Behind each end of an instrument's leaning front panel, a stay ties the panel to the rail on which it stands. It must hold the panel steady when switches are pressed; allow 20 N square to the panel at the upper stud.

Measured from the lower rail screw, on the rail's upright back face:

- Rail: two M4 threads, 9 mm deep, at heights 0 and 11 mm
- Panel: its back crosses the plane of the rail's face at height 28.3 mm and leans back 22 degrees from upright
- Two M4 studs, 16 mm long, are welded square to the panel's back, 35.4 and 71.4 mm up the slope from that crossing. Each has a weld flange 5.5 mm across and 1 mm high.
- A cover's wall runs 5.5 mm to one side of the screws' centre line

Both ends use the same part: 200 a year.

Two flat faces at 22 degrees to each other, with holes square to each, are easiest to get right from solid. The outline is milled in 6061 with the part lying on one side, so both faces come from one set-up, and the four holes are drilled in a jig.

It is 9 mm wide, which leaves 1 mm to the cover. It is symmetrical about its middle plane, so it fits either end. The thickness is 10 mm: a 16 mm stud still reaches through it, a washer and a nut.

The weakest section is at the upper rail screw, where a 4.5 mm hole leaves 4.5 x 10 mm. With 20 N acting 86 mm away the stress is 20 x 86 / 75 = 23 MPa, which is low for this alloy. Each stud hole is countersunk to 7.8 mm on the panel side. Without that the stay would ride on the weld flanges instead of lying flat.

The model, in build123d:

```python
"""Panel stay. Screwed to the back of the cross rail.

y runs backwards and z up. The lower rail screw meets the rail's back face at y = 26, z = 63.
Distances up the panel count from 8.6 mm below the point where its back crosses the plane of that face.
"""

import math
from build123d import *

RIGHT = (1, 0, 0)
BACK = (0, 1, 0)
CUT = Mode.SUBTRACT
CLEAR = {2: 2.4, 3: 3.4, 4: 4.5, 5: 5.5}  # clearance holes
RAIL_HEAD_Y = 26
PANEL_FOOT = (20, 84.5)
PANEL_LEAN = 22
PANEL_T = 3
PANEL = Location((0, *PANEL_FOOT), (90 - PANEL_LEAN, 0, 0))  # x across, y up the panel, z out of its face
STAY_W = 9
STAY_T = 10
STAY_FOOT = 58
STAY_TOP = 86
STAY_SCREW_Z, STAY_STUD_UP, STAY_SINK = (63, 74), (44, 80), 7.8  # a countersink clears each stud's weld


def aim(at, way):
    """The place whose z axis points along way."""
    return Plane(Vector(at), z_dir=Vector(way)).location


def boss(d, at, way, length, mode=Mode.ADD):
    with Locations(aim(at, way)):
        Cylinder(d / 2, length, align=(Align.CENTER, Align.CENTER, Align.MIN), mode=mode)


def drill(d, at, way, depth):
    boss(d, at, way, depth, CUT)


def outline(points, plane=Plane.XY):
    """A sketch through corners (u, v), or (u, v, radius) where they are round."""
    with BuildSketch(plane) as sketch:
        Polygon(*[p[:2] for p in points], align=None)
        for u, v, radius in (p for p in points if len(p) == 3):
            fillet(sketch.vertices().sort_by_distance((u, v, 0))[0], radius)
    return sketch.sketch


def profile(points, x, mode=Mode.ADD):
    """An outline in y and z, extruded from x[0] to x[1]."""
    extrude(outline(points, Plane.YZ.offset(x[0])), x[1] - x[0], dir=RIGHT, mode=mode)


def point(frame, *at):
    return (frame * Pos(*at)).position


def panel_yz(up, out):
    """y and z of a point that lies so far up the front panel and so far out of its face."""
    return tuple(point(PANEL, 0, up, out))[1:]


slope, (panel_y, panel_z), back = math.tan(math.radians(PANEL_LEAN)), panel_yz(0, -PANEL_T), RAIL_HEAD_Y + STAY_T
knee = panel_z + (RAIL_HEAD_Y - panel_y) / slope
with BuildPart() as stay:
    profile([(RAIL_HEAD_Y, STAY_FOOT), (back, STAY_FOOT), (back, knee - STAY_T * math.tan(math.radians(PANEL_LEAN / 2)), 10), panel_yz(STAY_TOP, -PANEL_T - STAY_T),
             panel_yz(STAY_TOP, -PANEL_T), (RAIL_HEAD_Y, knee)], (-STAY_W / 2, STAY_W / 2))
    for z in STAY_SCREW_Z:
        drill(CLEAR[4], (0, RAIL_HEAD_Y, z), BACK, STAY_T)
    with Locations(*[PANEL * Pos(0, up, -PANEL_T) for up in STAY_STUD_UP]):
        CounterSinkHole(CLEAR[4] / 2, STAY_SINK / 2, STAY_T, 90)

result = stay.part
```
